Floor between a robot's base and housing, carrying 75 kg and a sideways push of 174 N m; 300 a year.

Datum: axle centre, x left, y aft.

Below: walls x ±145; M10 posts (±131, ±235); 6 mm dowels (131, 217), (−131, −217). Scanners 102 wide pass at ±(158, 352), turned 45°. A battery lifts out: x ±118, y −132 to 150. Skirt screws (±221, ±237), (±80, ±384) need key access. Cables rise in the nose, and the drives' supply through a 30 mm grommet hole at (98, 180).

Above, M5: frame (±185; 0, ±175), (±90, −222); battery straps (±149; −140, 20); switchgear (−122, −48, −30, 66; 182); precharge (−82, −8; 243); inverter (−190, 30; 292, 398); safety controller (−54, 94; −408, −358); scanners ±(87, 317), ±(123, 281); protective earth (−110, 235), its lug on bare steel.

Covers: M5 from below, (±231; −195, 275), (0, ±439), adjustable; inside 244 × 452 half-size. Ballasts outside the frame, y ±80, need air. Hanging sensors: 22 mm (150, −385), (−150, 423); M4 (32, 92; −431), with a 16 mm hole midway for the camera's plug.

Nearly everything here is a hole pattern in one plane, so I choose a flat laser-cut sheet, S235, 5 mm, powder coated. A 15 mm circle round the earth screw is masked on top, and its thread too, because the coat would insulate the lug. Five millimetres gives an M5 thread six pitches, so the units on top screw straight in.

The push gives 174 / 0.37 = 470 N at each row of frame feet. On the side that lifts, only the M10 posts hold the deck, 470 mm apart. The weakest section, beside the battery's opening, has 93 mm of steel left between slots and holes (388 mm³); about 26 N m there makes 67 MPa.

A 240 × 287 mm well lets the battery and its straps out. Corner notches clear the scanners. One dowel enters a round hole, the other a slot that points at the first, so spacing errors do not bind.

The cover screws get 6.6 mm holes, which let the seams be set. Ten-millimetre holes stand over the skirt screws. Twelve slots of 8 × 120 mm feed the ballasts, and a separate hatch in the nose passes cables. The outline stays about 2.5 mm inside the covers.

The model, in build123d:

```python
"""Deck. x and y run from the axle centre; z = 0 is the deck's underside, 159.5 above the axle."""

import math
from build123d import *

SIDES = (1, -1)  # the robot's left (+x), then its right
UP = (0, 0, 1)
CLEAR = {3: 3.4, 4: 4.5, 5: 5.5, 6: 6.6, 8: 9, 10: 11}  # ISO 273, medium
BUTTON_HOLE = 22.5
GROMMET_HOLE = 30
DRIVER_HOLE = 10
WALL, DRAFT = 3, 3
LEAN = math.tan(math.radians(DRAFT))
SHELL_Z0, SHELL_HALF_W, SHELL_HALF_L = 218, 248, 456
SHELL_PLAN = (SHELL_HALF_W, SHELL_HALF_L, (160, 9), (70, 8))
RAIL_W = 26
RAIL_Y = (-195, 275)
GLUE_GAP = 0.1
CHASSIS_X = 145
CHASSIS_T = 4
TRAY_T = 3
DECK_Z, DECK_T = 222, 5
DECK_TOP = DECK_Z + DECK_T
POST, POST_Y, DOWEL_Y = (20, 40, 44), 235, 217
POST_X = CHASSIS_X - CHASSIS_T - POST[0] / 2
HATCH = (-58, 108, -332, -240)
BATTERY_WELL = (-120, 120, -135, 152)  # once the batteries above the deck are out, the one below it and its straps lift out here
DECK_GROMMET = (98, 180)
SKIRT_BOSSES = [(221, 237), (80, 384)]
SKIRT_FIXINGS = [(side * x, way * y) for way in (-1, 1) for x, y in SKIRT_BOSSES for side in SIDES]
BANK_Y = -60
STRAP_T = 3
BANK_STRAP_X = 149
BANK_STRAP_SPAN = 160
SWITCH_Y = 182
FUSE_X = 18
FUSE_FEET = 96
CONTACTOR_X = -85
CONTACTOR_FEET = 74
PRECHARGE_AT = (-45, 243)
PRECHARGE_EARS = (74, 0)
INVERTER_AT = (-80, 345)
INVERTER_FEET = (220, 106)
DECK_EARTH = (-110, 235)
SAFETY_AT = (20, -383)
SAFETY_EARS = (148, 50)
PRESENCE_AT = [(150, -385), (-150, 423)]  # in the two corners that have no scanner: they watch the floor close by
FLOOR_CAMERA_AT = (62, -431)
FLOOR_CAMERA_SCREWS = 60
USB_HOLE = 16
FRAME_X = 165
FRAME_Y0 = -202
PANEL_T = 3
PANEL_SCREW_Y = (-175, 0, 175)
FRONT_SCREW_X = (-90, 90)
FLANGE_SCREW = 20
EAR_T = 2
BALLAST_Y = 80


def level(z):
    return Plane.XY.offset(z)


def corners(dx, dy, x=0, y=0):
    """A rectangular hole pattern; a span of 0 gives a pair."""
    return sorted({(x + a * dx / 2, y + b * dy / 2) for a in SIDES for b in SIDES})


def pegs(points, d, z0, z1, plane=Plane.XY, mode=Mode.ADD):
    with BuildSketch(plane.offset(z0)) as circles:
        with Locations(*points):
            Circle(d / 2)
    extrude(circles.sketch, amount=z1 - z0, dir=plane.z_dir, mode=mode)


def holes(points, d, z0, z1, plane=Plane.XY):
    pegs(points, d, z0, z1, plane, Mode.SUBTRACT)


def pad(w, h, z0, z1, r=0, at=((0, 0),), plane=Plane.XY, mode=Mode.ADD):
    with BuildSketch(plane.offset(z0)) as outline:
        with Locations(*at):
            RectangleRounded(w, h, r) if r else Rectangle(w, h)
    extrude(outline.sketch, amount=z1 - z0, dir=plane.z_dir, mode=mode)


def pocket(w, h, z0, z1, r=0, at=((0, 0),), plane=Plane.XY):
    pad(w, h, z0, z1, r, at, plane, Mode.SUBTRACT)


def plan(sizes, inset, z):
    """The outline from above: straight flanks, round corners, bowed nose and tail."""
    half_w, half_l, *ends = sizes
    arcs = []
    for way, (r, bow) in zip((-1, 1), ends):
        a = math.radians(bow)
        x, y = half_w - r, half_l - r - (half_w - r) * math.tan(a / 2)
        arcs.append([(x + (r - inset) * math.sin(t), way * (y + (r - inset) * math.cos(t))) for t in (a, math.pi / 4, math.pi / 2)])
    with BuildSketch(level(z)) as outline:
        with BuildLine():
            for way, arc in zip((-1, 1), arcs):
                ThreePointArc(arc[0], (0, way * (half_l - inset)), (-arc[0][0], arc[0][1]))
                for side in SIDES:
                    ThreePointArc(*[(side * x, y) for x, y in arc])
            for side in SIDES:
                Line(*[(side * arc[2][0], arc[2][1]) for arc in arcs])
        make_face()
    return outline.sketch


SCANNER = (102, 106, 152)
SCANNER_AT = (158, 352)
SCANNER_BACK = SCANNER[1] - SCANNER[0] / 2
SCANNER_PLACES = [Rot(0, 0, a) * Pos(-SCANNER_AT[0], -SCANNER_AT[1], 0) * Rot(0, 0, -45) for a in (0, 180)]
SCANNER_FEET = corners(50, 0, 0, SCANNER_BACK + 20)


def spot(place, x, y, z=0):
    """A point of a placed piece, in the robot's frame."""
    return tuple((place * Pos(x, y, z)).position)


RAIL_INSET = WALL + (DECK_TOP - SHELL_Z0) * LEAN + RAIL_W / 2
RAIL_PLACES = [
    *[Pos(side * (SHELL_HALF_W - RAIL_INSET - GLUE_GAP), y, DECK_TOP) * Rot(0, 0, -90 * side) for side in SIDES for y in RAIL_Y],
    Pos(0, RAIL_INSET + 0.35 - SHELL_HALF_L, DECK_TOP) * Rot(0, 0, 180),
    Pos(0, SHELL_HALF_L - RAIL_INSET - 0.25, DECK_TOP),
]
SHELL_SCREWS = [spot(place, 0, 0)[:2] for place in RAIL_PLACES]
DOWELS = [(side * POST_X, side * DOWEL_Y) for side in SIDES]
FRONT_FLANGE_SCREWS = [(x, FRAME_Y0 - FLANGE_SCREW) for x in FRONT_SCREW_X]
BANK_STRAP_SCREWS = corners(2 * BANK_STRAP_X, BANK_STRAP_SPAN, 0, BANK_Y)
DECK_FIXINGS = {  # screw: thickness of the foot under it, places
    "Scanner foot screw": (TRAY_T, [spot(place, *at)[:2] for place in SCANNER_PLACES for at in SCANNER_FEET]),
    "Bank strap screw": (TRAY_T + STRAP_T, BANK_STRAP_SCREWS),
    "Switchgear screw": (4, corners(FUSE_FEET, 0, FUSE_X, SWITCH_Y) + corners(CONTACTOR_FEET, 0, CONTACTOR_X, SWITCH_Y)),
    "Inverter screw": (3, corners(*INVERTER_FEET, *INVERTER_AT)),
    "Safety unit screw": (EAR_T, corners(*SAFETY_EARS, *SAFETY_AT)),
    "Precharge screw": (EAR_T, corners(*PRECHARGE_EARS, *PRECHARGE_AT)),
    "Panel screw": (PANEL_T, [(side * (FRAME_X + FLANGE_SCREW), y) for side in SIDES for y in PANEL_SCREW_Y] + FRONT_FLANGE_SCREWS),
}
DECK_THREADS = [at for _, places in DECK_FIXINGS.values() for at in places]
FLOOR_CAMERA_FEET = corners(FLOOR_CAMERA_SCREWS, 0, *FLOOR_CAMERA_AT)

with BuildPart() as part:
    extrude(plan(SHELL_PLAN, 2 * WALL, 0), amount=DECK_T, dir=UP)
    for place in SCANNER_PLACES:
        pocket(SCANNER[0] + 4, 200, 0, DECK_T, 2, [(0, SCANNER_BACK + 1 - 100)], Plane(place))
    for x0, x1, y0, y1 in (HATCH, BATTERY_WELL):
        pocket(x1 - x0, y1 - y0, 0, DECK_T, 15, [((x0 + x1) / 2, (y0 + y1) / 2)])
    pocket(8, 120, 0, DECK_T, 3, [at for x in (400, 428, 456) for at in corners(x, 2 * BALLAST_Y)])  # air for the ballasts
    holes(corners(2 * POST_X, 2 * POST_Y), CLEAR[10], 0, DECK_T)
    holes(DOWELS[:1], 6.5, 0, DECK_T)
    with BuildSketch():
        with Locations(DOWELS[1]):
            SlotCenterToCenter(4, 6.5, rotation=math.degrees(math.atan2(DOWEL_Y, POST_X)))  # points at the first dowel
    extrude(amount=DECK_T, mode=Mode.SUBTRACT)
    holes([DECK_GROMMET], GROMMET_HOLE, 0, DECK_T)
    holes(PRESENCE_AT, BUTTON_HOLE, 0, DECK_T)
    holes([FLOOR_CAMERA_AT], USB_HOLE, 0, DECK_T)
    holes(FLOOR_CAMERA_FEET, CLEAR[4], 0, DECK_T)
    holes([*DECK_THREADS, DECK_EARTH], 5, 0, DECK_T)
    holes(SHELL_SCREWS, CLEAR[6], 0, DECK_T)  # wide, to set the seams
    holes(SKIRT_FIXINGS, DRIVER_HOLE, 0, DECK_T)

result = part.part
```
